This is the hollow journal on the free side of a robot's elbow joint; the drive is on the other side. With the elbow casting's side face as datum, the casting has a recess 69 mm across and 5.5 mm deep, then a 50 H7 bore. The upper arm's face is 1.5 mm outside the datum and swings past at up to 300°/s over 160°. In it sits a 25 × 37 × 7 mm ball bearing, from 1.5 to 8.5 mm outside the datum, which slides in the arm and so must be tight on the journal. Sideways blows at the tool can load it with 600 N. A cable harness passes through the middle in two plastic liners, one from each end: 21.08 mm outside, 6.4 mm long, with collars 27 mm across and 3 mm thick. Yearly need: 1,200.

Pilot, flange and journal must share one axis, so the hub is turned, then drilled for its screws. I use 7075-T6.

A 49.97 mm pilot, 3 mm long, centres it in the casting. The 68 mm flange fills the recess and ends flush with the casting, which keeps the 1.5 mm gap to the moving arm. Four M3 screws on a 58.5 mm circle are counterbored 3.2 mm, so their heads don't enter that gap.

The journal is 25.014 mm, tight in the bearing. A 28.5 mm shoulder behind it touches only the inner ring.

The liners set the bore at 21 mm, which leaves a 2 mm wall. At the journal's root the 600 N act 3.5 mm away: 600 × 3.5 / 770 = 2.7 MPa, so the thin wall is no concern. The 21 mm bore is 13 mm long and takes both shanks end to end. Inside the elbow it opens into a 40 mm recess, 4 mm deep, that hides the inner collar.

CAD program (CadQuery, mm):

```python
"""Elbow hub. z is its axis and points outward, to the upper arm; the elbow casting's side face is at z = 31.5."""

import cadquery as cq

CLEARANCE, COUNTERBORE = 3.4, 6.5  # M3
PLAY = 0.03
PRESS = 0.014  # the interference of the bearing's inner ring on the journal
J3_BEARING = (25, 37, 7)
RIGHT_INNER = -33
ELBOW_RIGHT = -31.5
ELBOW_HUB_PILOT, ELBOW_HUB_D, ELBOW_HUB_PCD, ELBOW_HUB_SEAT = 50, 68, 58.5, -26

edge = 0.6  # lead-in chamfer on every outside corner
start = -ELBOW_HUB_SEAT - 3
end = J3_BEARING[2] - RIGHT_INNER
pilot = (ELBOW_HUB_PILOT - PLAY) / 2
flange = ELBOW_HUB_D / 2
shoulder = 28.5 / 2
journal = (J3_BEARING[0] + PRESS) / 2
recess, recess_top = 40 / 2, 27
bore = 21 / 2

# (radius, z) round the turned piece
section = [
    (recess + edge, start),
    (pilot - edge, start),
    (pilot, start + edge),
    (pilot, -ELBOW_HUB_SEAT),
    (flange - edge, -ELBOW_HUB_SEAT),
    (flange, -ELBOW_HUB_SEAT + edge),
    (flange, -ELBOW_RIGHT - edge),
    (flange - edge, -ELBOW_RIGHT),
    (shoulder, -ELBOW_RIGHT),
    (shoulder, -RIGHT_INNER - edge),
    (shoulder - edge, -RIGHT_INNER),
    (journal, -RIGHT_INNER),
    (journal, end - edge),
    (journal - edge, end),
    (bore + edge, end),
    (bore, end - edge),
    (bore, recess_top + edge),
    (bore + edge, recess_top),
    (recess, recess_top),
    (recess, start + edge),
]

result = (
    cq.Workplane("XZ")
    .polyline(section)
    .close()
    .revolve(360, (0, 0, 0), (0, 1, 0))
    # screws
    .copyWorkplane(cq.Workplane("XY", origin=(0, 0, -ELBOW_RIGHT)))
    .polarArray(ELBOW_HUB_PCD / 2, 0, 360, 4)
    .cboreHole(CLEARANCE, COUNTERBORE, 3.2)
)
```
